- Presses a 9 mm laser diode onto its seat, so that its heat can escape through the flange.
- Datum: rear face of the diode's flange. The holder round it has an M12 × 0.5 internal thread from 0.5 to 5.5 mm behind this face, where the holder ends. Nearer the flange the bore narrows to 11.5 mm.
- Three diode pins, 0.6 mm thick on a 2.54 mm circle, come out backwards and get wires soldered on.
- A temperature sensor, a 1.3 mm bead, must be bonded within 3 mm of the flange.
- It is tightened from behind with a key and must not stand out of the holder.
- Quantity: 2,000 a year.

The thread stops short of the flange, so a plain threaded ring would jam at the narrowing. This one has 4 mm of M12 × 0.5 thread and then a nose, 9 mm across and 1.5 mm long, that reaches the flange. At 5.5 mm overall it ends flush with the holder.

A 4.5 mm bore clears the pins by about 0.7 mm and leaves a broad ring pressing on the flange. Two holes, 1.5 mm across and 3 mm deep on a 4 mm radius, take a pin key. After tightening, one of them takes the sensor bead, which then lies 2.5 mm behind the flange in solid metal. No separate pocket is needed.

It is turned and threaded from brass C360 bar, then drilled. Brass conducts well, so the sensor follows the diode closely. A 0.5 mm chamfer leads the thread in.

The model, in FreeCAD:

```python
"""Retainer. z = 0 is its rear face, with the key holes; the nose meets the diode's flange, the brief's datum, at z = 5.5."""

import FreeCAD as App
import Part
from FreeCAD import Vector

DIODE_D = 9
RETAINER_D, RETAINER_L, RETAINER_NOSE, RETAINER_BORE, KEY_D, KEY_R, KEY_DEPTH = 12, 5.5, 1.5, 4.5, 1.5, 4, 3
FINE = 0.5

shoulder = RETAINER_L - RETAINER_NOSE

body = Part.makeCylinder(RETAINER_D / 2, shoulder - FINE)
chamfer = Part.makeCone(RETAINER_D / 2, RETAINER_D / 2 - FINE, FINE, Vector(0, 0, shoulder - FINE))
nose = Part.makeCylinder(DIODE_D / 2, RETAINER_NOSE, Vector(0, 0, shoulder))

bore = Part.makeCylinder(RETAINER_BORE / 2, RETAINER_L + 2, Vector(0, 0, -1))
keys = [Part.makeCylinder(KEY_D / 2, KEY_DEPTH + 1, Vector(x, 0, -1)) for x in (KEY_R, -KEY_R)]

result = body.multiFuse([chamfer, nose]).cut([bore] + keys).removeSplitter()
Part.show(result)
```
